- Connects a lamp arm's elbow to a sliding shoe that works the balance spring.
- Pin centres are 90 mm apart: a 5 mm pivot at the elbow and a 3 mm pin in the shoe.
- The elbow end sits inside a welded square tube with a 12 mm bore. The bead of the seam stands inside, along the middle of the slotted wall or of the one opposite, and needs 0.7 mm of room. The other end sits in a fork 3.4 mm wide, whose floor is 5 mm beyond the pin.
- Between them the rod passes through slots 3 mm wide in two tubes, at 9° to 20° to their length. The slots should stay short.
- Load: 290 N of push in one section of the arm, 175 N of pull in the other, repeated with every movement.
- It can't be reached once the arm is built.
- 40,000 a year.

The 3 mm slots allow a flat strip, so I stamp the rod from 2 mm DC01 steel and zinc plate it. That leaves 0.5 mm each side in the slots.

Push decides the section. The waist is 5 mm wide: 290 N over 10 mm² is 29 MPa, and a pinned strip of that section 90 mm long buckles at about 850 N, three times the load. A wider waist would need longer slots, since the rod crosses them at a slant.

The ends swell round their holes. The elbow end is a 10 mm round about the pivot, with a 5.1 mm hole and flanks that reach the waist about 8 mm from the pivot. It leaves 1 mm to the tube's walls when straight and 0.9 mm at 20°, so the seam's bead has its 0.7 mm at every angle. A squarer end 11 mm wide would fit the bare 12 mm bore but miss that room: it would leave 0.5 mm when straight, and at 20° its shoulder would come within 0.15 mm of the slotted wall. The round end keeps 9.8 mm² of steel beside the hole. The shoe end is 8.4 mm wide and reaches 4.2 mm past its pin, clear of the fork's floor. Its 3.2 mm hole leaves 10.4 mm² of steel, about the same as the waist. All corners are rounded for the die.

The part in OpenSCAD (millimetres):

```openscad
// Rod.

$fn = 96;

ROD_L = 90;
ROD_T = 2;
ROD_HOLE = 3.2;
PIVOT_HOLE = 5.1;

PIVOT_R = 4.9;  // just under half the end's width
FAR_R = 4;

eps = 0.01;

// The corners of a whole outline, from those above the x axis
function mirrored(half) = [
    each half,
    for (i = [len(half) - 1 : -1 : 0]) [half[i][0], -half[i][1], half[i][2]]
];

function unit(v) = v / norm(v);
function xy(p) = [p[0], p[1]];

// The arc of radius r that rounds corner p, between its neighbours a and b
function arc(a, p, b, r) =
    let (
        u = unit(a - p),
        v = unit(b - p),
        angle = acos(u * v),
        centre = p + unit(u + v) * r / sin(angle / 2),
        start = p + u * r / tan(angle / 2) - centre,
        from = atan2(start[1], start[0]),
        sweep = sign(cross(v, u)) * (180 - angle),
        steps = ceil($fn * abs(sweep) / 360)
    )
    [for (i = [0 : steps]) centre + r * [cos(from + sweep * i / steps), sin(from + sweep * i / steps)]];

// An outline of [x, y, radius] corners, with each corner rounded
function rounded(corners) =
    let (n = len(corners))
    [
        for (i = [0 : n - 1])
            each arc(
                xy(corners[(i + n - 1) % n]),
                xy(corners[i]),
                xy(corners[(i + 1) % n]),
                corners[i][2]
            )
    ];

// The pivot end is 10 wide and round, to clear the bead of the tube's seam
ROD_OUTLINE = mirrored([
    [ROD_L + 4.2, 4.2, FAR_R],
    [ROD_L - 2, 4.2, FAR_R],
    [ROD_L - 9, 2.5, FAR_R],
    [8, 2.5, PIVOT_R],
    [1, 5, PIVOT_R],
    [-5, 5, PIVOT_R]
]);

module rod() {
    linear_extrude(ROD_T, center = true)
        polygon(rounded(ROD_OUTLINE));
}

difference() {
    rod();

    cylinder(d = PIVOT_HOLE, h = ROD_T + 2 * eps, center = true);

    translate([ROD_L, 0, 0])
        cylinder(d = ROD_HOLE, h = ROD_T + 2 * eps, center = true);
}
```
